Connect the upper arm of a rover's manipulator to its elbow joint.

The joint's output face is the datum. It has a 15.96 mm pilot, 2.5 mm high, and four M4 threads on a 42 mm circle, 6 mm deep. The joint's housing behind that face is 54 mm in diameter and turns relative to you.

The upper arm is a tube, 20 mm outside and 17 mm inside, at right angles to the elbow's axis. Its centre line lies 3 mm from the output face, on the joint's side, and it is cut to suit. The tube is never taken off again; the joint is.

The elbow can put 20 N m through the connection, in either direction. Dusty, sometimes damp. We build two a year.

The tube's line passes beside the joint, while the screws sit on its end face, so the part is a plate with a raised block at one edge. I mill it from solid 6061.

The plate is 7 mm thick and 54 mm round, with a 16 mm bore for the pilot and four 4.5 mm holes. M4 × 12 screws enter the threads by 5 mm of the 6 available. Its back lies level with the tube's outside.

The block starts 27.5 mm from the elbow's axis, 0.5 mm clear of the turning housing, and ends at 33 mm. From there a 16.85 mm spigot, 14 mm long, enters the tube with room for glue. At 20 N m it sees about 43 MPa. A 2.98 mm cross hole takes a press-fit 3 mm pin. It runs parallel to the elbow's axis, near the neutral plane for that bending.

The part in CadQuery (millimetres):

```python
"""Elbow lug."""

import cadquery as cq

CLEAR = {2: 2.4, 2.5: 2.9, 3: 3.4, 4: 4.5, 5: 5.5, 6: 6.6}  # ISO 273, medium
BREAK = 0.4  # lead-in on turned edges and bores, and the chamfer on cut edges of pieces too large to tumble
BOND = 0.15  # play of a glued spigot
TUBE = dict(d=20, wall=1.5, pin_hole=2.98, pin_at=7)
MEDIUM = dict(d=54, out_pcd=42, out_m=4)
JOINT = dict(pilot=16, out_n=4)
LUG = dict(t=7, block=6, spigot=14)  # behind the joints

SPIGOT_D = TUBE["d"] - 2 * TUBE["wall"] - BOND


def link_spigot(x, z, long):
    """The stub that a link's tube is glued and pinned on."""
    pin_hole = (
        cq.Workplane("XY", origin=(x + TUBE["pin_at"], 0, z))
        .circle(TUBE["pin_hole"] / 2)
        .extrude(TUBE["d"] / 2, both=True)
    )
    return (
        cq.Workplane("YZ", origin=(x, 0, z))
        .circle(SPIGOT_D / 2)
        .extrude(long)
        .faces(">X")
        .chamfer(BREAK)
        .cut(pin_hole)
    )


def lug_boss(j):
    return j["d"] / 2 + LUG["block"]


j = MEDIUM

boss = lug_boss(j)
plate = (
    cq.Workplane("XY", origin=(0, 0, -LUG["t"]))
    .circle(j["d"] / 2)
    .extrude(LUG["t"])
    .union(
        cq.Workplane("XY", origin=(0, 0, -LUG["t"]))
        .box(boss, TUBE["d"], LUG["t"], centered=(False, True, False))
    )
    .edges("|Z")
    .edges("<X")
    .fillet(5)
    .faces(">Z")
    .workplane(origin=(0, 0, 0))
    .cskHole(JOINT["pilot"], JOINT["pilot"] + 2 * BREAK, 90)
    .polarArray(j["out_pcd"] / 2, 45, 360, JOINT["out_n"])
    .hole(CLEAR[j["out_m"]])
)

# the block ends square, where it would run out thin
block = (
    cq.Workplane("XY")
    .box(boss, TUBE["d"], TUBE["d"] - LUG["t"], centered=(False, True, False))
    .cut(cq.Workplane("XY").circle((j["d"] + 1) / 2).extrude(TUBE["d"]))
)

result = plate.union(block).union(link_spigot(boss, TUBE["d"] / 2 - LUG["t"], LUG["spigot"]))
```
